- A robot vacuum's roller throws grit up a ramp toward the dust box. The channel over the ramp is open at the top; this part closes it and guides the grit.
- Datum: robot's centre and top face; y forward, z toward the floor.
- Opening to close: x −50 to 50, y −52.5 to −39.5, with its rim at z 34.8. There is a 1.6 mm land at the front and both sides, none at the rear.
- Ramp below: from z 47.5 at y −52.5 to z 61.4 at y −39.5.
- Exit to the box, at the rear: 99 mm wide, z 36.5 to 47.5.
- An air duct passes overhead at z 22. A second one, the exhaust, passes lower, at z 33, over the opening's front corner beyond x 42.
- Suction in the channel: 3,000 Pa at most.
- Dry grit and hair; no leak into the body.
- 100,000 a year, fitted from above and never removed.

A flat lid would close the opening, but grit coming up the ramp would strike it and fall back. So the part is a lid with a wedge below it. The wedge's underside slopes from z 45.5 at the front to about z 36.7 at the rear, level with the top of the exit. The channel narrows from 16 to 11 mm on the way, and grit glances toward the box.

Suction pulls the hood down with 0.003 × 100 × 13 = 3.9 N. A 1.5 mm flange laps the land by 1.5 mm at the front and sides, so that pull seats it. Glue seals the joint, including the rear edge, where there is no land. The flange's top, at z 33.3, is only 0.3 mm clear of the exhaust duct, so the flange can't be thicker, and the hood must be pressed right down into the glue.

It is moulded in ABS, which bonds easily. The wedge is hollow with walls of about 1.5 mm, because a solid one would sink and distort the slope. It enters the opening with 0.1 mm to spare at each side.

The model, in CadQuery:

```python
"""Throat hood. It closes the chute, and its sloping underside turns grit toward the box.."""

import cadquery as cq

TUB = 1.7
THIN = 1.5
DRAFT = 0.6
THIN_CORNER = 0.75
ROLLER_Z = 56
THROAT_X = 50
THROAT_Z = (36.5, 47.5)
CHUTE_Y = (-52.5, -39.5)
CHUTE_LIP = 45.5
BAY_X = 100.5


def rect(x0, x1, y0, y1, z):
    return cq.Workplane("XY", origin=((x0 + x1) / 2, (y0 + y1) / 2, z)).rect(x1 - x0, y1 - y0)


(rear, front), seat = CHUTE_Y, THROAT_Z[0] - TUB


def wedge(wall):
    return (
        cq.Workplane("YZ")
        .polyline([
            (rear - 1, 30),
            (rear - 1, THROAT_Z[0] - 0.6 - 1.25 * wall),
            (front, CHUTE_LIP - 1.25 * wall),
            (front, 30),
        ])
        .close()
        .extrude(BAY_X, both=True)
    )


def plug(wall):
    x = THROAT_X - 0.1 - wall
    return (
        rect(-x, x, rear + 0.2 + wall, front - 0.1 - wall, seat - THIN)
        .extrude(ROLLER_Z - (seat - THIN), taper=DRAFT)
        .intersect(wedge(wall))
    )


room = plug(THIN).edges("not <Z").fillet(THIN_CORNER)

hood = (
    rect(-THROAT_X - THIN, THROAT_X + THIN, rear + 0.2, front + THIN, seat - THIN)
    .extrude(THIN)
    .union(plug(0))
    .cut(room)
)

result = hood
```
